A pipe facer has two aluminium cutter discs, back to back, turning at 31 rpm. Pipes press on them from both sides and bend them. Behind each disc, six of these parts on a circle of 496 mm must limit the bending. An unloaded disc must run free.

Measure from the seat, a flat face 2 mm behind the disc's back. Each seat has a 12 mm hole. Behind the front disc it goes through a 4 mm cover; 1 mm further in stands a post of the housing, 16 mm wide, which should take the thrust. Behind the rear disc the hole is blind, 6 mm deep. The same part must fit both.

Worst case is full oil pressure left on while facing: 2,474 mm² × 16 N/mm² = 39.6 kN, or 6.6 kN each if shared evenly. Expect dirt and no lubrication. Plan for 1,800 a year.

The disc rubs here only when it is bent, at π × 0.496 × 31 / 60 = 0.8 m/s and without grease. Acetal slides dry on aluminium and doesn't score it. The pad is turned and parted from rod.

Its head is 20 mm across and 1.7 mm high, which leaves 0.3 mm to an unloaded disc. The stem is 12.1 mm for a press fit in the 12 mm hole, with a chamfered end to start it.

The stem is 5 mm long. In front that is the cover's 4 mm plus the 1 mm gap, so it stands on the housing's post and the cover isn't left to bend. In the blind hole it ends 1 mm short, and the head's shoulder bears instead.

At 6.6 kN the head sees 21 MPa. The stem's end, 11.1 mm across, would see 68 MPa if the cover took nothing. That is near acetal's yield, so this overload has to be tested.

Heat is the other risk. 21 MPa × 0.8 m/s is 17 MPa·m/s, and dry acetal bears only about 0.1 for long, so the heads would melt if the disc kept turning at full load. It should stall first: with a friction of 0.2 the pads brake each disc with 0.2 × 39.6 kN × 0.248 m = 2.0 kN m, and the drive gives 0.35 kN m at most. At lower loads the disc does turn on the pads, so these have to be tested too, for melting and wear.

CAD program (build123d, mm):

```python
"""Thrust pad. A disc that the pipe bends runs on these. The stems of the front ones reach through the cover to posts of the housing, which lead the thrust to the rear ones."""

from math import acos, sin, tan
from build123d import *

DISC_Z = 40
CASE_BACK = -38
COVER_T = 4
THRUST_PAD_D = 20
THRUST_STEM_D = 12
THRUST_GAP = 0.3


def outline(*corners):
    """A face through corners (x, y) or (x, y, radius)."""
    points, turns = [Vector(*c[:2]) for c in corners], []
    for k, (corner, p) in enumerate(zip(corners, points)):
        if len(corner) < 3:
            turns.append((p, p))
            continue
        back, on = (points[k - 1] - p).normalized(), (points[(k + 1) % len(points)] - p).normalized()
        half, r = acos(back.dot(on)) / 2, corner[2]
        turns.append((p + back * (r / tan(half)), p + (back + on).normalized() * (r / sin(half) - r), p + on * (r / tan(half))))
    edges = []
    for turn, following in zip(turns, turns[1:] + turns[:1]):
        if len(turn) == 3:
            edges.append(Edge.make_three_point_arc(*turn))
        if (turn[-1] - following[0]).length > 1e-6:
            edges.append(Edge.make_line(turn[-1], following[0]))
    face = Face(Wire(edges))
    return face if face.normal_at().Z > 0 else outline(*corners[::-1])


def turned(*profile, mode=Mode.ADD):
    """Revolves corners (radius, z) about z."""
    revolve(Plane.XZ * outline(*profile), Axis.Z, mode=mode)


stem, r, high = (THRUST_STEM_D + 0.1) / 2, THRUST_PAD_D / 2, DISC_Z + CASE_BACK - THRUST_GAP
with BuildPart() as part:
    turned((0, -COVER_T - 1), (stem - 0.5, -COVER_T - 1), (stem, -COVER_T), (stem, 0), (r, 0), (r, high), (0, high))

result = part.part
```
